A gloved thumb works this control on an air hammer's grip: pushed forward, it must press a 3.93 mm rod down by at least 2 mm, against 73 N at first, for no more than 30 N at the thumb. From the 4 mm pivot pin, the rod's end is 10.4 mm forward and 1 mm up, with its axis leaning 9° rearward as it rises, and a fixed 4 mm pin 3.5 mm forward and 10 mm below is there to limit the swing. The piece moves in a slot 5.5 mm wide, the thumb rests about 41 mm above the pivot, the rod must be left free at rest, and a heavy hand may push with 100 N among sand and slag; 3,000 a year are wanted.

The thumb's arm is about 37 mm square to the pad and the rod's is 10.4 mm, so 73 N at the rod needs about 20 N.

A fork at the lower end straddles the fixed pin, and its two ends stop the swing at 0 and 17°. The rounded toe then moves 3.15 mm along the rod: 0.5 mm is free play, so the rod is loose at rest, and 2.65 mm is useful travel. At 100 N the fork bears on the pin with about 350 N.

The blade is 5 mm thick in its 5.5 mm slot. The pad is an oval, 18.5 by 17 mm, with 3 mm edge radii for a glove.

Curved blade, wide pad and fork would take many cuts from bar, so I have the lever investment cast in 42CrMo4, with no undercut across the blade. The 4.2 mm pivot hole is drilled, and the piece is hardened against wear and blackened.

CAD program (CadQuery, mm):

```python
"""Lever, drawn about its pivot: x runs rearward, y up.

PIVOT, STOP and FOOT_AT (a point on the rod's axis) are measured from another origin, on the axis of the hammer's barrel.
"""

from math import atan2, cos, degrees, radians, sin
import cadquery as cq

PIVOT = (96, 20)
STOP = (92.5, 10)
PIN_D = 4
FOOT_AT, THROTTLE_LEAN = (73.5, -55.5), 9
TOE_S = 78
BLADE_BACK = [(-0.5, -12.2), (6, -2), (11, 11), (13.3, 24), (13, 36), (11, 42)]
BLADE_FRONT = [(5.5, 41), (6.2, 33), (5, 25.5), (-0.5, 16.3), (-11, 6)]
PAD_AT, PAD_LEAN, PAD_L, PAD_T, PAD_R = (8.4, 41.2), 16, 18.5, 6.6, 3
BLADE_HEEL = [(-10, 2.5), (-7.5, 2), (-9, -7), (-9, -8), (-6, -9), (-3, -11)]
BLADE_T, PAD_W, TOE_R, EYE_D, FORK_W, SWING = 5, 17, 2.5, 4.2, 4.8, 17
TOE = (
    FOOT_AT[0] + (TOE_S + TOE_R) * sin(radians(THROTTLE_LEAN)) - PIVOT[0],
    FOOT_AT[1] + (TOE_S + TOE_R) * cos(radians(THROTTLE_LEAN)) - PIVOT[1],
)

stop = cq.Vector(*STOP) - cq.Vector(*PIVOT)
inset = degrees((FORK_W - PIN_D) / 2 / stop.Length)  # the fork is wider than the pin, and its ends are the stops


def fork_point(side, turn):
    """Point on the fork's inner (-1) or outer (1) wall, turned from the stop about the pivot."""
    r = stop.Length + side * FORK_W / 2
    a = atan2(stop.y, stop.x) + radians(turn)
    return (r * cos(a), r * sin(a))


lean = radians(PAD_LEAN)
pad = (
    cq.Workplane(cq.Plane(origin=(*PAD_AT, 0), xDir=(-sin(lean), cos(lean), 0), normal=(cos(lean), sin(lean), 0)))
    .ellipse(PAD_L / 2, PAD_W / 2)
    .extrude(PAD_T / 2, both=True)
    .edges("%ELLIPSE")
    .fillet(PAD_R)
)

blade = (
    cq.Workplane("XY")
    .moveTo(*BLADE_BACK[0])
    .spline(BLADE_BACK[1:], includeCurrent=True)
    .lineTo(*BLADE_FRONT[0])
    .spline(BLADE_FRONT[1:], includeCurrent=True)
    .polyline(BLADE_HEEL, includeCurrent=True)
    .close()
    .extrude(BLADE_T / 2, both=True)
)
toe = cq.Workplane("XY").moveTo(*TOE).circle(TOE_R).extrude(BLADE_T / 2, both=True)
eye = cq.Workplane("XY").circle(EYE_D / 2).extrude(BLADE_T, both=True)

# travel of the stop pin in the fork
first, last = -inset, inset - SWING
fork = (
    cq.Workplane("XY")
    .moveTo(*fork_point(-1, first))
    .threePointArc(fork_point(-1, (first + last) / 2), fork_point(-1, last))
    .tangentArcPoint(fork_point(1, last), relative=False)
    .tangentArcPoint(fork_point(1, first), relative=False)
    .tangentArcPoint(fork_point(-1, first), relative=False)
    .close()
    .extrude(BLADE_T, both=True)
)

result = blade.union(toe).cut(fork).cut(eye).union(pad)
```
